A robot's battery hangs in a well under its chassis. This part forms one end of the well and carries half of the well's floor plate.

Datum: centre of the battery's underside, z up.
- Battery: 170 (x) × 240 (y) × 175 mm, 12 kg. It is changed by lowering it straight down, with 3 mm of play all round.
- Chassis: flat underside at z = 119, with 5.5 mm holes at x = 103, y = -90, 0 and 90. Screws come from above.
- Floor plate: top face at z = 0, with 5.5 mm holes at x = 73, y = ±133. Screws come from below.
- Beyond y = ±121 the wheel suspension takes the space above z = 10 as far out as x = 84, and above z = 20 further out.
- Load: 120 N down, shared by the two lower screws, shocks included.
- Damp, splashed surroundings.
- 2,000 a year.

The part joins two levels and must leave the battery's path free, so it is a Z of 2 mm S235, laser-cut, folded and powder coated. Its upper flange turns outward under the chassis. The lower one is cut away between y = ±123, which leaves two ears beside the battery.

The web stands at x = 88, 3 mm from the battery. It is 236 mm wide, clear of the suspension, and widens to 286 mm only in its lowest 14 mm, to reach the ears.

Screws arrive from outside and 2 mm sheet is too thin for M5 threads, so five 6.4 mm holes take clinched nuts.

The weakest place is the 8 mm high neck beside each ear. With 60 N at 16 mm from the web it sees about 106 MPa of torsion and 34 MPa of bending, 187 MPa combined against a yield of 235. The floor plate also holds the ears level, which relieves it.

The part in FreeCAD (millimetres):

```python
"""Battery wall. Two hang from the chassis; the floor is screwed to their ears, so the battery drops out between them.

Here z = 0 is the ground under the robot, 40 mm below the brief's datum; x and y are the brief's.
"""

import FreeCAD as App
import Part
from FreeCAD import Vector

THICK, THIN = 3, 2
CHASSIS_TOP = 162
UNDER = CHASSIS_TOP - THICK
BATTERY_X = 60
BATTERY_Z = 40
BATTERY = (170, 240, 175)
EAR_Y = 133
BATTERY_PLAY = 3
Z = Vector(0, 0, 1)
SIDES = (-1, 1)
FAR = 900
SHANK = {4: 5.4, 5: 6.4, 6: 8.7}  # holes for self-clinching nuts


def grid(us, vs):
    return [(u, v) for u in us for v in vs]


def pair(half, about=0):
    return about - half, about + half


def outline(corners):
    """A closed outline through right-angled corners, each (point, corner radius)."""
    points = [p for p, r in corners]
    bends = []
    for i, (p, r) in enumerate(corners):
        back = (points[i - 1] - p).normalize()
        ahead = (points[(i + 1) % len(points)] - p).normalize()
        inward = back + ahead
        middle = p + inward * r - Vector(inward).normalize() * r
        bends.append((p + back * r, middle, p + ahead * r, r))
    edges = []
    for i, (start, middle, end, r) in enumerate(bends):
        if r:
            edges.append(Part.Arc(start, middle, end).toShape())
        edges.append(Part.LineSegment(end, bends[(i + 1) % len(bends)][0]).toShape())
    return Part.Face(Part.Wire(edges))


def panel(y0, y1, z0, z1, r):
    """A rounded rectangle in y and z, extruded right across x."""
    corners = [(y0, z0), (y1, z0), (y1, z1), (y0, z1)]
    face = outline([(Vector(-FAR, y, z), r) for y, z in corners])
    return face.extrude(Vector(2 * FAR, 0, 0))


WELL_HOLES = grid(pair(103, BATTERY_X), (-90, 0, 90))
FLOOR_HOLES = grid(pair(73, BATTERY_X), pair(EAR_Y))

half, ear = (v / 2 + BATTERY_PLAY for v in BATTERY[:2])

# The section of the bent sheet: x, z, corner radius; the inside radius is THIN
section = [
    (half + 26, UNDER, 0),
    (half, UNDER, 2 * THIN),
    (half, BATTERY_Z + THIN, THIN),
    (half - 26, BATTERY_Z + THIN, 0),
    (half - 26, BATTERY_Z, 0),
    (half + THIN, BATTERY_Z, 2 * THIN),
    (half + THIN, UNDER - THIN, THIN),
    (half + 26, UNDER - THIN, 0),
]
y0, y1 = pair(EAR_Y + 10)
wall = outline([(Vector(x, y0, z), r) for x, z, r in section]).extrude(Vector(0, y1 - y0, 0))

wall = wall.cut(panel(*pair(ear), 0, BATTERY_Z + 6, 1))
for s in SIDES:
    wall = wall.cut(panel(*sorted((s * (ear - 5), s * FAR)), BATTERY_Z + 14, FAR, 3))
for x, y in [*WELL_HOLES, *FLOOR_HOLES]:
    wall = wall.cut(Part.makeCylinder(SHANK[5] / 2, FAR, Vector(x - BATTERY_X, y, 0), Z))

result = wall
Part.show(result)
```
